The camera of a racing quadcopter sits in a cage of two parallel metal hoops. Four of these ties hold the hoops together.

- Distance between the hoops' inner faces: 19 mm. The tie's ends set it.
- At each end an M3 screw comes through the hoop's 3.2 mm hole, and 5 or 5.5 mm of it reaches past the inner face.
- When only one hoop strikes, the four ties pass 150 N to the other, so about 40 N acts across each.
- The camera's lens turns as close as 5.9 mm to the axis of the lowest tie, and must not touch it. The upper front tie is the lens's upper stop.
- Strong vibration, rain and wet grass; every gram counts.
- 2,000 a year, all alike.

At 40 N across a 19 mm tie with both ends held, the bending moment is 40 × 19 / 2 = 380 N mm. A 5 mm round bar tapped M3 has a section modulus of about 10.7 mm³, so the stress is about 36 MPa. Aluminium 6061 bears that easily and is light, and anodising protects it outdoors.

Drawn 5 mm bar needs no turning on its outside: it is cut to 19 mm, faced, drilled and tapped. The 2.5 mm radius leaves 3.4 mm to the lens at the lowest tie.

The 2.5 mm core hole goes right through, which saves a little weight. Each end has 7 mm of M3 thread, so the longest screw, at 5.5 mm, clamps before it runs out of thread. The ends carry a 0.2 mm chamfer, so no burr holds the faces off the hoops.

CAD program (build123d, mm):

```python
"""Cross standoff."""

from build123d import *

M3 = 3
HOOP_GAP = 19
STANDOFF_D, END_CHAMFER = 5, 0.2
STANDOFF_CORE, STANDOFF_THREAD = 2.5, 7

with BuildPart() as standoff:
    Cylinder(STANDOFF_D / 2, HOOP_GAP)
    chamfer(standoff.edges().filter_by(GeomType.CIRCLE), END_CHAMFER)
    Hole(STANDOFF_CORE / 2)
    with Locations(*[(0, 0, end * (HOOP_GAP - STANDOFF_THREAD) / 2) for end in (1, -1)]):
        Cylinder(M3 / 2, STANDOFF_THREAD, mode=Mode.SUBTRACT)

result = standoff.part
```
